- Joins a rover's forearm to its rolling hand, and holds the roll servo.
- Datum: pitch axis along y; x toward the hand, z to the outer side.
- Forearm eye: radius 9, 18 wide over its bushes, on a 6 mm pin through the axis. Swing 58 degrees each way.
- Two linear actuators push a 4 mm pin at z = 28. Their eyes are 8 wide, centred at y = ±18.5. Together they give 160 N at most.
- Roll servo: 40.4 x 20 body, output along x at z = 0, long end toward +z. Underside of its ears at x = 39.5, body 26.7 deep behind that. Two 2.9 mm screws at y = ±5, z = 34.9. The lead must come out.
- Bearing housing of the hand: bolts on at x = 39.5 with four 2.9 mm screws from behind, at y = ±18.5, z = ±11.
- Dust. One a year; it should be light, as it rides at the arm's end.

Fork, crank and servo case meet within 40 mm, so one sintered nylon piece replaces several brackets and their screws. The pin holes are reamed in line afterwards.

The fork's slot is 18.4 mm wide for the 18 mm eye, and it ends at x = 10, 1 mm past the eye's radius. A 2.5 mm wall separates it from the servo's pocket.

Outside, the fork is 28.4 mm wide. The actuator eyes begin at y = 14.5, so they pass it by 0.3 mm. Each cheek is 5 mm thick, and at the crank pin the full push makes 160 / (2 x 4 x 5) = 4 MPa, which is low for PA12.

The pocket is open toward the hand, with a 9 mm slot beside it so that the servo goes in with its lead and plug. A flange 3.5 mm thick round the mouth takes the four screws of the bearing housing.

The model, in build123d:

```python
"""Wrist housing. The wrist's axis is y. The roll servo lies in it with its output on x and its long end outward."""

import math
from build123d import *

PILOT = 2.3
LEAD_IN = 0.4
SERVO_L = 40.4
SERVO_W = 20
SERVO_NOSE = 10.1
SERVO_DOWN = 26.7
SERVO_MID = SERVO_NOSE - SERVO_L / 2
EAR_HOLES = [(SERVO_MID + x * 49.5 / 2, y * 5) for x in (-1, 1) for y in (-1, 1)]
SERVO_ROOM = ((SERVO_NOSE - SERVO_L - 0.3, SERVO_NOSE + 0.3), (-SERVO_W / 2 - 0.3, SERVO_W / 2 + 0.3))
EYE_PIN = 4
MAIN_PIN = 6
FORK_GAP = 18.4
FORK_W = 28.4
WRIST_CRANK = 28
ROLL_SEAT = 39.5
ROLL_FLANGE = 3.5
LEAD_SLOT = 9
ROLL_SCREWS = [(y, z) for y in (-18.5, 18.5) for z in (-11, 11)]
UP = (Align.CENTER, Align.CENTER, Align.MIN)
CUT = Mode.SUBTRACT


def about(size, middle=0):
    return (middle - size / 2, middle + size / 2)


def shifted(points, by):
    return [(u + by[0], v + by[1]) for u, v in points]


def polar(r, degrees):
    return (r * math.cos(math.radians(degrees)), r * math.sin(math.radians(degrees)))


def across(axis, level):
    return {"X": Plane.YZ.offset(level), "Y": Plane.XZ.offset(-level), "Z": Plane.XY.offset(level)}[axis]


def prism(sketch, axis, ends, mode=Mode.ADD):
    """The sketch, extruded along the axis from one end to the other."""
    way = {"X": (1, 0, 0), "Y": (0, 1, 0), "Z": (0, 0, 1)}[axis]
    extrude(across(axis, min(ends)) * sketch, amount=abs(ends[1] - ends[0]), dir=way, mode=mode)


def block(x, y, z, r=0, mode=Mode.ADD):
    """A box between limits, its upright edges rounded to r."""
    with BuildSketch() as plan:
        with Locations((sum(x) / 2, sum(y) / 2)):
            size = abs(x[1] - x[0]), abs(y[1] - y[0])
            RectangleRounded(*size, r) if r else Rectangle(*size)
    prism(plan.sketch, "Z", z, mode)


def boss(d, axis, points, ends, mode=Mode.ADD):
    with BuildSketch() as rounds:
        with Locations(*points):
            Circle(d / 2)
    prism(rounds.sketch, axis, ends, mode)


def holes(d, axis, points, ends, lead=0):
    """Round holes, with a lead-in at both mouths if lead is given."""
    boss(d, axis, points, ends, CUT)
    for level, inward in ((min(ends), 1), (max(ends), -1)) if lead else ():
        countersink(d, axis, points, level, inward, lead)


def countersink(d, axis, points, level, inward, lead=LEAD_IN):
    into = inward * (-1 if axis == "Y" else 1)
    with Locations(*[across(axis, level).location * Pos(u, v) * Rot(0 if into > 0 else 180, 0, 0) for u, v in points]):
        Cone(d / 2 + lead, d / 2, lead, align=UP, mode=CUT)


def belt(*rounds):
    """The outline of a belt laid anticlockwise round circles (u, v, radius)."""
    normals = [math.degrees(math.atan2(b[1] - a[1], b[0] - a[0]) - math.acos((a[2] - b[2]) / math.dist(a[:2], b[:2]))) for a, b in zip(rounds, rounds[1:] + rounds[:1])]
    on = lambda c, angle: shifted([polar(c[2], angle)], c)[0]
    with BuildSketch() as shape:
        with BuildLine():
            for k, c in enumerate(rounds):
                ThreePointArc(on(c, normals[k - 1]), on(c, normals[k - 1] + (normals[k] - normals[k - 1]) % 360 / 2), on(c, normals[k]))
                Line(on(c, normals[k]), on(rounds[(k + 1) % len(rounds)], normals[k]))
        make_face()
    return shape.sketch


def roll_foot():
    """Where the wrist housing and the roll housing meet."""
    y, z = ROLL_SCREWS[-1]
    return belt(*[(u * y, v * z, 3.5) for u, v in ((-1, -1), (1, -1), (1, 1), (-1, 1))])


floor, z, flange = ROLL_SEAT - SERVO_DOWN - 0.3, [-u for u in SERVO_ROOM[0]], (ROLL_SEAT - ROLL_FLANGE, ROLL_SEAT)
with BuildPart() as housing:
    prism(belt((0, 0, 10), (floor + 8, -15, 4), (ROLL_SEAT - 1, -18, 1), (ROLL_SEAT - 1, 38, 1), (floor + 8, 35, 4), (0, WRIST_CRANK, 5.5)), "Y", about(FORK_W))
    prism(roll_foot(), "X", flange)
    block((-20, floor - 2.5), about(FORK_GAP), (-30, 45), mode=CUT)
    block((floor, ROLL_SEAT), SERVO_ROOM[1], z, mode=CUT)
    block((floor, ROLL_SEAT), about(LEAD_SLOT), (-25, z[1]), mode=CUT)  # the servo goes in with its lead and plug
    holes(PILOT, "X", [(y, -x) for x, y in EAR_HOLES[:2]], (ROLL_SEAT - 9, ROLL_SEAT))
    holes(3.1, "X", ROLL_SCREWS, flange)
    holes(MAIN_PIN, "Y", [(0, 0)], about(FORK_W), lead=LEAD_IN)
    holes(EYE_PIN, "Y", [(0, WRIST_CRANK)], about(FORK_W), lead=LEAD_IN)

result = housing.part
```
